Three post insulators on the breaker side of a 12 kV switch stand on this beam, which is welded between two uprights 700 mm apart. Take the main shaft's axis and the middle pole as datum. The posts' feet lie 35 forward of the axis and 120 below it, at 0 and 250 to each side. Each is bolted from behind by an M16, with an M8 30 mm to either side. A bar can press 300 N down on each post, 205 mm out from its foot. A 2 mm sheet, welded on behind, slopes from 30 forward at 84 below to 20 behind at 164 below. It runs on down to 250 below and is welded to both uprights too; at the drive end its last 14 mm are cut away above 153 below. Behind each post it has an 80 x 50 opening for a socket spanner. At the drive end an interlock bar needs the last 28 mm free from 135 below downward. A rating plate goes 125 from the middle, away from the drive, at post height, on 3.2 mm rivets 66 apart. Yearly need: 1,000.

The three loads twist the beam: 300 N x 205 mm is 62 Nm a post, so 93 Nm reaches each end. An open 4 mm angle would turn about 4 degrees at the middle. I therefore shape the rail to make a closed triangle with the sloping sheet: an upright web 94 mm high for the posts, and a lip at its foot that runs back 54 mm to meet the sheet.

It is laser-cut from 4 mm mild steel and folded once, with an inside radius of 4. Each post gets a 17.5 mm hole with an 8.5 on either side, all clear of the bend. Two 3.3 mm holes take the plate's rivets. At the drive end a notch removes the last 28 mm of the lip and the lower part of the web, for the interlock bar. That opens the triangle just where 93 Nm leaves it. The torque crosses there as a couple between the 60 mm of web that remain and the lower part of the sheet, some 60 mm behind: 93 Nm / 60 mm is 1,550 N. With 450 N of the posts' load, the web bends at 2,000 N x 28 mm / 2,400 mm³ = 23 MPa, a tenth of the steel's yield.

The part in build123d (millimetres):

```python
"""Lower rail."""

from math import cos, radians, tan
from build123d import *

POLES = (-250, 0, 250)
CLEAR = {8: 8.5, 10: 11, 12: 13, 16: 17.5}  # bolt holes
FRAME_X = 35
FRAME_Y = 350
FRAME_T = 4
FLANGE = 50
RAIL_X = FRAME_X - FRAME_T / 2
POST_Z = 120
RAIL_EDGE = 75
LOWER_LIP_Z = -167
PARTITION_T, KNEE_X, KNEE_Z, SLOPE = 2, -38, -193, 32
PLATE_Y = -125
RIVET_PITCH = 66
RIVET_HOLE = 3.3
KEY_PITCH = 60
RAIL_NOTCH = (FRAME_Y - 28, -135)
LIP_X = KNEE_X + (LOWER_LIP_Z + FRAME_T / 2 - KNEE_Z) * tan(radians(SLOPE)) + PARTITION_T / 2 / cos(radians(SLOPE))
LOWER_RAIL_PATH = [(RAIL_X, -RAIL_EDGE), (RAIL_X, LOWER_LIP_Z), (LIP_X, LOWER_LIP_Z)]


def folded(path, t, length, inside=1):
    """Sheet folded along y; inside: the radius in thicknesses."""
    with BuildPart() as sheet:
        with BuildSketch(Plane.XZ):
            with BuildLine():
                FilletPolyline(path, radius=(inside + 0.5) * t) if len(path) > 2 else Line(path)
            trace(line_width=t)
        extrude(amount=length / 2, both=True)
    return sheet.part


def post_rail(path, z):
    with BuildPart() as rail:
        add(folded(path, FRAME_T, 2 * FRAME_Y))
        with Locations(Plane.YZ), Locations([(y, z) for y in POLES]):
            Hole(CLEAR[16] / 2)
            with GridLocations(KEY_PITCH, 0, 2, 1):
                Hole(CLEAR[8] / 2)
    return rail.part


with BuildPart() as rail:
    add(post_rail(LOWER_RAIL_PATH, -POST_Z))
    with Locations(Plane.YZ), Locations((PLATE_Y, -POST_Z)), GridLocations(RIVET_PITCH, 0, 2, 1):
        Hole(RIVET_HOLE / 2)
    with Locations((0, *RAIL_NOTCH)):  # way for the interlock
        Box(2 * FRAME_X, FLANGE, FLANGE, align=(Align.CENTER, Align.MIN, Align.MAX), mode=Mode.SUBTRACT)

result = rail.part
```
